This part hangs one driven wheel of a stair climber from the end of an aluminium beam. With the wheel's axle as datum, the beam's end face is 30 mm wide and reaches from 46 to 92 mm above it, with M6 threads 8 mm to each side at heights of 57 and 81 mm and two 6 mm dowels on the centre line at 53 and 85 mm, the upper one driven in from outside once the plate is screwed on; the wheel's bearing housing has a 58 mm pilot, an 84 mm flange and four M5 screws on a 72 mm circle, which also hold a gearhead on the inner side. The wheel's middle runs 74 mm outside the part's outer face and carries 380 N, while driving adds a torque of 64 N m and a 400 N push at the axle, outdoors in wet and salt, on 80 of these a year.

Two loads meet here. The push acts 69 mm below the dowels' middle, so they see 64 + 400 × 0.069 = 92 N m. Over their 32 mm spacing that is 2.9 kN each, and on 6 mm of plate 80 MPa.

The overhang decides the material. 380 N at 77 mm from the plate's middle make 29 N m, which bend it across the lower screws. If only the 30 mm strip over the beam worked, less some 15 mm for the screws' and the dowel's holes, 6 mm plate would see about 330 MPa. S355 just stands that, while 6061 aluminium would be past its yield. The rest of the 84 mm width helps, and leaves a reserve for the push, which bends the plate too.

It's a flat plate, laser-cut, with the 58 mm seat bored and the lower dowel hole reamed. The upper dowel hole, which the model shows finished, is first made undersize, and is reamed through plate and beam together once the screws are tight. Made apart, two round holes would hardly meet both dowels, and a slot would dent under the 2.9 kN. The outline follows the flange below and narrows to the beam above. Zinc plating guards it against salt.

The model, in FreeCAD:

```python
"""Rocker end."""

import math

import FreeCAD as App
import Part
from FreeCAD import Vector

CLEAR = {3: 3.4, 4: 4.5, 5: 5.5, 6: 6.6, 8: 9}
PLATE_T = 6
SPINDLE_D = 58
SPINDLE_FLANGE = 84
SPINDLE_PCD = 72
BEAM_END_TOP = 92
BEAM_SCREWS = [(x, z) for x in (-8, 8) for z in (57, 81)]
BEAM_DOWELS = (53, 85)
BEAM_DOWEL = 6


def outline(points):
    """A polygon; the third number rounds a corner."""
    corners = [Vector(x, y, 0) for x, y, r in points]
    arcs = []
    for i, (x, y, r) in enumerate(points):
        corner = corners[i]
        to_last = (corners[i - 1] - corner).normalize()
        to_next = (corners[(i + 1) % len(corners)] - corner).normalize()
        inward = (to_last + to_next).normalize()
        half_angle = to_last.getAngle(to_next) / 2
        setback = r / math.tan(half_angle)
        middle = corner + inward * (r / math.sin(half_angle) - r)
        arcs.append((corner + to_last * setback, middle, corner + to_next * setback))
    edges = []
    for arc, following in zip(arcs, arcs[1:] + arcs[:1]):
        edges.append(Part.Arc(*arc).toShape())
        edges.append(Part.LineSegment(arc[2], following[0]).toShape())
    return Part.Face(Part.Wire(edges))


def round_holes(d, points):
    return [Part.makeCylinder(d / 2, PLATE_T + 2, Vector(x, y, -1)) for x, y in points]


def pilot_holes(d, pcd, count, hole, start=45):
    """A pilot bore and its bolt circle."""
    angles = [math.radians(start + i * 360 / count) for i in range(count)]
    bolts = [(pcd / 2 * math.cos(a), pcd / 2 * math.sin(a)) for a in angles]
    return round_holes(d, [(0, 0)]) + round_holes(hole, bolts)


BEAM_PINS = [(0, z) for z in BEAM_DOWELS]


def make_rocker_end():
    half = SPINDLE_FLANGE / 2
    plate = outline([(-half, -half, 30), (half, -half, 30), (half, 62, 20), (20, BEAM_END_TOP, 6), (-20, BEAM_END_TOP, 6), (-half, 62, 20)]).extrude(Vector(0, 0, PLATE_T))
    holes = pilot_holes(SPINDLE_D, SPINDLE_PCD, 4, CLEAR[5])
    holes += round_holes(CLEAR[6], BEAM_SCREWS)
    holes += round_holes(BEAM_DOWEL, BEAM_PINS)
    return plate.cut(holes)


result = make_rocker_end()
Part.show(result)
```
